- Soft skin for the palm of a prosthetic hand; it also keeps dirt out of the thumb's base.
- Datum: the wrist plate's face, on the wrist's axis.
- Hard palm shell: 48 mm wide at 3 mm, widening to 82 mm at 68 mm, where it ends. The skin runs on to 83 mm. Both edges slant by 7°.
- Thumb: swings 63° about an axis parallel to the wrist's, 15 mm toward the thumb and 22 mm toward the palm, and bends 35°. Its covers are 21 mm square with rounded corners, and have a bead 0.7 mm high round their root. With swing and bend at zero, the bead is centred 43 mm from the datum along the wrist's axis, 42 mm toward the thumb and 37 mm toward the palm; the thumb then points 34° off that axis, in a plane that leans 61° from the palm's side to the thumb's.
- Detents hold the swing with 0.9 N m; the skin may pull back with half of that at most.
- The back cover, the knuckles and the finger drives stay free.
- Screws under the palm must be reachable.
- Sweat, rain, dust. 1,000 a year.

One piece has to be a firm skin on the palm and a loose sleeve round the thumb. Chloroprene rubber stands sweat and weather, and moulding over a core gives both wall thicknesses at once.

On the palm the wall is about 1.3 mm, with six shallow grooves across it. Round the thumb it thins to 0.8 mm and forms bellows with six hollow folds. Where these crowd together, on the thumb's outer side, the second one is only about 0.5 mm thick. Solid folds would stiffen the sleeve instead of opening. The pull of the stretched bellows is estimated at 0.3 N m, a third of what the detents hold, and has to be tested. The same test must show that the second fold does not tear on its thin outer side, which the opposed thumb stretches by about 40%.

The bellows end in a cuff with an inner groove that drops over the covers' bead, with 0.05 mm left for a bond line, so that the moving thumb does not draw it off. At the wrist, a band 12 mm wide runs right round the hand and holds the skin down. It can be lifted there to reach the screws, so the skin is glued to the palm shell along the shell's front edge only. The back of the hand and the drives' bosses are left open. The back cover does not stay free, as the brief wants: the skin laps 3 to 11 mm over its sides, and the band covers its two screws, 14.5 mm from the datum. To free it, the skin must end at the cover's seam, in a thin lip that the cover clamps in place of the band; the cover's edge must be cut back by the lip's thickness. As drawn, the cover comes off only when the hand is unplugged at the wrist, the closed band is drawn off over that end and the skin's edges are folded back.

The model, in build123d:

```python
"""Gaiter."""

import math
from bisect import bisect
from collections import namedtuple
from functools import cache
from itertools import accumulate
from build123d import *

Finger = namedtuple("Finger", "pivot fan roll size bent")
GLUE = 0.05  # bond line
FINGERS = {  # knuckle pivot, fan, roll, size, and how far the finger stands bent
    "index": Finger((96, 26.5, -10), 2.5, 4, "medium", 0),
    "middle": Finger((98, 6.5, -17), -1.5, 0, "long", 3.5),
    "ring": Finger((95, -14, -17), -5, -3, "medium", 2),
    "little": Finger((87, -34, -13.5), -9.5, -7, "short", 0),
}
SEPARATE = ("middle", "ring")  # their drives have square bosses, the other two arched ones
BOSS_W = 13.4
BOSS_TOP = 19.2
BLOCK_LITTLE_BACK = 69
EDGE_X, EDGE_ANGLE = 83, -7  # the skin and the back cover end at this slanted plane
BLOCK_TOP = [(38.7, -9), (38, -1), (15, -1.3), (8, -3.3), (-28, -3.4), (-42.5, -4.8), (-43.5, -10)]
SWING_AXIS = (15, 22)
SWING_OUT = 61
THUMB_ROOT = (20, 14.5)
THUMB_RISE = 34
THUMB_ROWS = [(22.8, -9.5, 11.5, -10.5, 10.5, 3.2, 0), (36, -9.5, 11.5, -10.5, 10.5, 3.2, 0), (52, -9, 11, -10, 10, 3.2, 0), (69.5, -7.5, 9.8, -8.8, 8.8, 3.2, 0)]
CUFF_BEAD, CUFF_X = [(27.7, -0.3), (28, 0.7), (29.3, 0.7), (29.4, -0.3)], (26.8, 33)  # a bead round the covers, X and height, and the length over which the gaiter's cuff hugs them
PALM_SIDES = (38.7, -43.5)
BACK_ARCH = [(-39.5, -19), (-22, -25), (0, -26.5), (18, -23.5), (34.5, -16.5)]
PALM_ROWS = [
    (3, 3, 0, (24, -24), [(22.2, 8.9), (17, 16.7), (9.2, 21.9), (0, 23.7), (-9.2, 21.9), (-17, 16.7), (-22.2, 8.9)], [(-20.8, -12.3), (-12, -21), (0, -24.3), (12, -21), (20.8, -12.3)]),
    (10, 10, 0.1, (27, -31), [(25, 8.5), (19, 16), (10, 20.5), (-1, 21.5), (-12, 19), (-21, 13), (-28, 6)], [(-27.5, -13), (-15, -22), (0, -24.6), (13.5, -21.5), (24, -13)]),
    (20, 20, 0.2, (33, -35.5), [(31, 7.5), (23, 15), (11, 19), (-2, 19.5), (-14, 17), (-24, 11), (-32, 4)], [(-31.5, -14), (-17, -23), (0, -25), (15.5, -22), (28.5, -14)]),
    (34, 34, 0.4, (37.5, -39), [(35.7, 6.5), (26, 14.3), (12, 17.5), (-2, 17.5), (-15, 15), (-27, 9.5), (-35.5, 2)], [(-35.5, -16), (-19, -24), (0, -25.7), (17, -22.7), (33, -15.5)]),
    (48, 48, 0.6, (38.7, -41), [(37, 5.5), (26, 13.5), (12, 14.5), (-2, 14), (-16, 12.5), (-28, 8.5), (-37, 0.5)], [(-38, -17.5), (-21, -24.5), (0, -26.2), (18, -23), (34, -16)]),
    (60, 61, 0.8, (38.7, -42.5), [(36.7, 4.3), (26, 12.5), (12, 11.5), (-2, 10), (-16, 9), (-29.5, 8), (-38.5, 0)], [(-39, -18.5), (-22, -25), (0, -26.5), (18, -23.5), (34, -16.3)]),
    (69, 71, 0.95, (38.7, -43.2), [(36, 3.5), (26, 11.5), (12, 8.5), (-2, 6.5), (-16, 6), (-30, 7), (-39, -0.5)], BACK_ARCH),
    (76, 77.5, 1, PALM_SIDES, [(35.5, 3), (26, 10.3), (12, 6.3), (-2, 4), (-16, 3.6), (-30, 5.8), (-39, -1)], BACK_ARCH),
    (81, 81, 1, PALM_SIDES, [(34.5, 1), (26, 7.5), (12, 3.2), (-2, 1), (-16, 0.6), (-30, 3), (-38, -2.5)], BACK_ARCH),
    (85, 83, 1, PALM_SIDES, [(34, -2.5), (25, 2), (12, -2), (-2, -4), (-16, -4.5), (-30, -2.5), (-38, -6)], BACK_ARCH),
    (91, 91, 0, PALM_SIDES, [(34, -6), (25, -4), (12, -6), (-2, -7), (-16, -7), (-30, -7), (-38, -8)], BACK_ARCH),
]
PALM_SECTIONS = 30
BOW_Y, BOW_R = 18, 130  # the row of knuckles is an arc
SEAM_SLOPE = -0.11  # back cover and palm shell part along Z = slope x X
GAITER_WALL = 1.3
GAITER_EDGE_Z, BAND = -13, (7, 19)
GROOVES, GROOVE_PITCH, GROOVE_W, GROOVE_DEPTH = (70.5, 30), 6.2, 1, 0.5
GROOVE_R, GROOVE_FAN = 150, 1.6  # arcs, which fan out toward the little finger
BELLOWS_ROWS = [((27, 12, 7), 14, 89, 22.5, 19), ((26.5, 15, 16.5), 25, 85, 23, 18.5), ((26, 20.5, 23), 42, 79, 22.8, 17), ((26, 27, 27.5), 54, 71, 22, 15.6),
                ((29.5, 33.5, 31), 60, 62, 19.7, 14.3), ((36.5, 39, 35), 61, 50, 15.3, 13), ((46, 44, 38), 61, 34, 12, 12)]
FOLDS = [1.1, 1.8, 2.5, 3.3, 4.2, 5]  # along the rows
FOLD = [(-0.36, 0), (-0.14, 0.7), (0, 1), (0.08, 0.7), (0.13, 0)]
FOLD_INSIDE = [(-0.36, 0), (-0.17, 0.6), (-0.06, 0.8), (0.02, 0)]
FOLD_H, BELLOWS_WALL = 1.1, 0.8  # hollow folds in rubber of 40 Shore A. Opposed, the thumb stretches their outer side by 40%, and they pull back with 0.3 N m
EDGE = Pos(EDGE_X, 0, 0) * Rot(0, 0, EDGE_ANGLE)
SWING = Pos(0, *SWING_AXIS) * Rot(-SWING_OUT, 0, 0)


def side(point, angle=0.0, y=0.0):
    """A place in a limb's plane of bending: at (x, z), raised by angle."""
    return Pos(point[0], y, point[1]) * Rot(0, -angle, 0)


def spot(frame, *point):
    return tuple((frame * Pos(*point)).position)


def way(frame, *direction):
    return tuple((frame * Pos(*direction)).position - frame.position)


def knuckle_frame(name):
    finger = FINGERS[name]
    return Pos(*finger.pivot) * Rot(0, 0, finger.fan) * Rot(finger.roll, 0, 0)


THUMB = SWING * side(THUMB_ROOT, THUMB_RISE)


def belt(*wheels):
    """The face inside a belt that runs anticlockwise round circles (x, y, r); a negative r is a hollow, none a corner."""
    wheels = [(Vector(w[0], w[1]), w[2] if len(w) > 2 else 0) for w in wheels]
    runs, edges = [], []
    for (a, ra), (b, rb) in zip(wheels, wheels[1:] + wheels[:1]):
        run = (b - a).normalized().rotate(Axis.Z, math.degrees(math.asin((ra - rb) / (b - a).length)))
        out = Vector(run.Y, -run.X)
        runs.append((a + out * ra, b + out * rb, run))
    for (start, end, run), (following, _, _) in zip(runs, runs[1:] + runs[:1]):
        edges.append(Edge.make_line(start, end))
        if (following - end).length > 1e-6:
            edges.append(Edge.make_tangent_arc(end, run, following))
    return Face(Wire(edges))


def window(x0, x1, y0, y1, r=0.0):
    return belt((x0 + r, y0 + r, r), (x1 - r, y0 + r, r), (x1 - r, y1 - r, r), (x0 + r, y1 - r, r))


def disc(centre, d):
    return Pos(*centre) * Face(Wire.make_circle(d / 2))


def across(sketch, y0, y1, mode=Mode.ADD, at=Location()):
    """Extrudes a side view (x, z) from y0 to y1."""
    return extrude(at * (Plane.XZ.offset(-y0) * sketch), y1 - y0, dir=way(at, 0, 1, 0), mode=mode)


def along(sketch, x0, x1, mode=Mode.ADD, at=Location()):
    """Extrudes an end view (y, z) from x0 to x1."""
    return extrude(at * (Plane.YZ.offset(x0) * sketch), x1 - x0, dir=way(at, 1, 0, 0), mode=mode)


def upright(sketch, z0, z1, mode=Mode.ADD, at=Location()):
    """Extrudes a plan (x, y) from z0 to z1."""
    return extrude(at * Pos(0, 0, z0) * sketch, z1 - z0, dir=way(at, 0, 0, 1), mode=mode)


def section(x, y0, y1, z0, z1, n, mid, slope, half_only):
    """The outline across X: y0 to y1 wide at height mid, z0 to z1 high; n is 2 for an ellipse, 6 nearly square."""
    y, half, edges = (y0 + y1) / 2, (y1 - y0) / 2, []
    for high, power in zip((z1 - mid, z0 - mid), n):
        lean = min(slope * abs(high), 0.6 * half)
        turns = [k * math.pi / 400 for k in range(401)]
        rise = [abs(math.sin(t)) ** (2 / power) if 0 < k < 400 else 0 for k, t in enumerate(turns)]
        fine = [(y + (half - lean * r) * math.copysign(abs(math.cos(t)) ** (2 / power), math.cos(t)), mid + high * r) for t, r in zip(turns, rise)]
        run = [0, *accumulate(math.dist(a, b) for a, b in zip(fine, fine[1:]))]
        spots = [(bisect(run, s := run[-1] * k / 12) - 1, s) for k in range(1, 12)]
        points = [fine[0], *([a + (b - a) * (s - run[i]) / (run[i + 1] - run[i]) for a, b in zip(fine[i], fine[i + 1])] for i, s in spots), fine[-1]]
        ways = [Vector(0, -lean, sign * high).normalized() * (run[-1] / 12) for sign in (1, -1)]
        edges.append(Edge.make_spline([Vector(x, *p) for p in points], ways, parameters=list(range(13)), scale=False))
    return Wire([edges[half_only < 0], Edge.make_line((x, y0, mid), (x, y1, mid))] if half_only else edges)


def even(rows, steps, count):
    """Rows of numbers at even steps, on curves that pass through the given ones and never overshoot them."""
    rates = [[(v - u) / h for u, v in zip(a, b)] for a, b, h in zip(rows, rows[1:], steps)]
    slopes = [rates[0], *([2 * p * q / (p + q) if p * q > 0 else 0 for p, q in zip(a, b)] for a, b in zip(rates, rates[1:])), rates[-1]]
    for i in range(count):
        s, k = i * sum(steps) / (count - 1), 0
        while k < len(steps) - 1 and s > steps[k]:
            s, k = s - steps[k], k + 1
        t, h = s / steps[k], steps[k]
        yield [(1 + 2 * t) * (1 - t) ** 2 * a + t * (1 - t) ** 2 * h * p + t * t * (3 - 2 * t) * b + t * t * (t - 1) * h * q
               for a, b, p, q in zip(rows[k], rows[k + 1], slopes[k], slopes[k + 1])]


def grown(rows, by):
    return [(x, y0 - by, y1 + by, z0 - by, z1 + by, *rest) for x, y0, y1, z0, z1, *rest in rows]


def loop(points, cuts):
    """A smooth closed curve through points, in lengths that meet at the points numbered in cuts."""
    count = len(points)
    whole = Edge.make_spline(points, periodic=True, parameters=list(range(count + 1))).geom_adaptor()
    runs = [range(a, b + 1) for a, b in zip(cuts, (*cuts[1:], cuts[0] + count))]
    return Wire([Edge.make_spline([points[k % count] for k in run], [Vector(whole.DN(k % count, 1)) for k in (run[0], run[-1])], parameters=list(run), scale=False) for run in runs])


def seam_to_seam(points, leave, arrive):
    """A smooth curve through points that leaves the seam and comes back to it in the given directions."""
    ways = [leave * (points[1] - points[0]).length, arrive * (points[-1] - points[-2]).length]
    return Edge.make_spline(points, ways, parameters=list(range(len(points))), scale=False)


def palm_points(out, past=0.0):
    """The palm's rows as rings of points, moved outward by out; the wrist end runs on by past."""
    rings = []
    for back_x, palm_x, bow, sides, palm, back in PALM_ROWS:
        thumb_side, little_side = (Vector(back_x, y, SEAM_SLOPE * back_x) for y in sides)
        rings.append([thumb_side, *(Vector(palm_x - bow * (y - BOW_Y) ** 2 / (2 * BOW_R), y, z) for y, z in palm), little_side, *(Vector(back_x, y, z) for y, z in back)])
    moved = []
    for i, ring in enumerate(rings):
        before, after, row = rings[max(i - 1, 0)], rings[min(i + 1, len(rings) - 1)], []
        for k, point in enumerate(ring):
            normal = ((ring[(k + 1) % len(ring)] - point).normalized() + (point - ring[k - 1]).normalized()).cross(after[k] - before[k]).normalized()
            if k in (0, 8):
                normal = Vector(0, 1 / math.copysign(math.hypot(normal.Y, normal.Z), normal.Y), 0)
            elif i in (0, len(rings) - 1):
                normal = Vector(0, normal.Y, normal.Z).normalized()
            row.append(point + normal * out - Vector(past, 0, SEAM_SLOPE * past) * (i == 0))
        moved.append([v for point in row for v in point])
    steps = [sum((q - p).length for p, q in zip(a, b)) for a, b in zip(rings, rings[1:])]
    return [[Vector(row[k:k + 3]) for k in range(0, len(row), 3)] for row in even(moved, steps, PALM_SECTIONS)]


@cache
def palm_body(out, half=0, past=0.0, sunk=0.0):
    """The palm, grown by out: whole, or its palm side (1) or back (-1), which then reaches sunk past the seam."""
    wires = []
    for ring in palm_points(out, past):
        for k in (0, 8):
            ring[k] -= Vector(0, 0, half * sunk)
        palm, back = (seam_to_seam(points, Vector(0, -0.04, 1) * s, Vector(0, -0.04, -1) * s) for s, points in ((1, ring[:9]), (-1, ring[8:] + ring[:1])))
        if half:
            curve = palm if half > 0 else back
            wires.append(Wire([curve, Edge.make_line(curve @ 1, curve @ 0)]))
        else:
            wires.append(Wire([palm, back.trim(0, 0.5), back.trim(0.5, 1)]))
    return Solid.make_loft(wires)


def bellows_ring(t, out):
    """The bellows' outline at t along its rows, grown by out."""
    rows = [(*centre, *rest) for centre, *rest in BELLOWS_ROWS]
    rows = [[2 * a - b for a, b in zip(*rows[:2])], *rows, [2 * b - a for a, b in zip(*rows[-2:])]]
    k = min(max(int(t), 0), len(rows) - 4)
    u = t - k
    x, y, z, swing, rise, length, width = (b + u * (c - a + u * (2 * a - 5 * b + 4 * c - d + u * (3 * (b - c) + d - a))) / 2 for a, b, c, d in zip(*rows[k:k + 4]))
    n, points = 2.4 + 0.8 * (t / 6) ** 2, []
    for i in range(20):
        s, c = math.sin(i * math.tau / 20), math.cos(i * math.tau / 20)
        reach = (abs(s) ** n + abs(c) ** n) ** (-1 / n)
        points.append((0, (width + out) * s * reach, (length + out) * c * reach))
    frame = Pos(x, y, z) * Rot(-swing, 0, 0) * Rot(0, -rise, 0)
    return loop([spot(frame, *p) for p in points], (0, 7, 14))


@cache
def bellows(inside=False):
    """The thumb's bellows, or the room inside it, which follows each fold."""
    last = len(BELLOWS_ROWS) - 1
    if inside:
        rings = [(t, -GAITER_WALL) for t in (-0.1, 0.5)] + [(t + step, high * FOLD_H - BELLOWS_WALL) for t in FOLDS for step, high in FOLD_INSIDE]
        rings += [(last - 0.55, -BELLOWS_WALL), (last - 0.25, -GAITER_WALL), (last + 0.1, -GAITER_WALL)]
    else:
        rings = [(0, 0), (0.5, 0)] + [(t + step, high * FOLD_H) for t in FOLDS for step, high in FOLD] + [(last - 0.55, 0), (last - 0.25, 0), (last - 0.1, 0.5), (last, 0.2)]
    wires = [bellows_ring(*ring) for ring in rings]
    skin = [Face.make_surface_from_curves(*pair) for a, b in zip(wires, wires[1:]) for pair in zip(a.edges(), b.edges())]
    return Solid(Shell([Face(wires[0]), *skin, Face(wires[-1])])).fix()


def boss_outline(name, out=0.0):
    """A nut boss seen from the front: square for the two inner fingers, arched for the outer ones."""
    half = BOSS_W / 2 + out
    if name in SEPARATE:
        return belt((-half, 3), (half, 3), (half - 1.5, BOSS_TOP + out - 1.5, 1.5), (1.5 - half, BOSS_TOP + out - 1.5, 1.5))
    return belt((-half, 3), (half, 3), (0, BOSS_TOP + out - half, half))


def groove_cutters():
    """Six grooves cross the palm and end on its sides; the last two are broken off before the thumb's root."""
    with BuildPart() as cutters:
        for k in range(6):
            at = Pos(GROOVES[0] - k * GROOVE_PITCH, GROOVES[1], 0) * Rot(0, 0, -k * GROOVE_FAN)
            ring = at * (disc((-GROOVE_R, 0), 2 * GROOVE_R + GROOVE_W) - disc((-GROOVE_R, 0), 2 * GROOVE_R - GROOVE_W))
            for y0, y1 in ((-60, 60),) if k < 4 else ((-60, -7 - 3 * (k - 4)), (28 + 4 * (k - 4), 60)):
                upright(ring & window(0, 90, y0, y1), -6, 25)
        add(palm_body(GAITER_WALL - GROOVE_DEPTH), mode=Mode.SUBTRACT)
    return cutters.part


@cache
def gaiter_openings():
    """What the mould shuts off: the back of the hand, the knuckle block and the notch behind the wrist band."""
    with BuildPart() as openings:
        across(window(BAND[1], 110, -40, GAITER_EDGE_Z, 4), -60, 60)
        across(window(-5, BAND[0], -40, -15, 2), -60, 60)
        along(window(-70, 70, -40, 40), -0.1, 30, at=EDGE)
        for name in FINGERS:
            along(boss_outline(name, 0.2), -21, 0, at=knuckle_frame(name))
        along(belt(*((y, z + 0.2) for y, z in BLOCK_TOP[2:5]), (-39.2, -4.2), (-39.2, -20), (35.4, -20), (35.4, -0.8)), BLOCK_LITTLE_BACK - 1, 95)
        along(window(-41.6, -39, -20, -4.2), BLOCK_LITTLE_BACK + 3.5, 95)
    return openings.part


@cache
def gaiter_form():
    with BuildPart() as form:
        add(palm_body(GAITER_WALL))
        add(groove_cutters(), mode=Mode.SUBTRACT, clean=False)
        add(bellows(), clean=False)
    return form.part


def sleeve_room():
    """The inside of the bellows and of their cuff, which has a groove for the covers' bead."""
    (x0, _), (x1, high), (x2, _), (x3, _) = CUFF_BEAD
    with BuildPart() as room:
        add(bellows(inside=True), clean=False)
        along(window(-25, 25, -25, 25), CUFF_X[0], 50, Mode.SUBTRACT, THUMB)
        add(THUMB * thumb_band([(CUFF_X[0] - 1, GLUE), (x0 - GLUE, GLUE), (x1 - GLUE, high + GLUE), (x2 + GLUE, high + GLUE), (x3 + GLUE, GLUE), (CUFF_X[1], GLUE)]).moved(Rot(90, 0, 0)), clean=False)
    return room.part


@cache
def gaiter_room():
    with BuildPart() as room:
        add(palm_body(GLUE, past=0.2))
        add(sleeve_room(), clean=False)
    return room.part


def thumb_band(rows, half=0):
    """A band round the root of the thumb's covers, through rows (x, height over the covers)."""
    rings = [(x, *grown(THUMB_ROWS[:1], out)[0][1:]) for x, out in rows]
    return Solid.make_loft([section(*ring[:5], (ring[5], ring[5]), 0, math.tan(math.radians(1.5)), half) for ring in rings], ruled=True)


with BuildPart() as gaiter:
    add(gaiter_form(), clean=False)
    add(gaiter_openings(), mode=Mode.SUBTRACT, clean=False)
    add(gaiter_room(), mode=Mode.SUBTRACT, clean=False)

result = gaiter.part
```
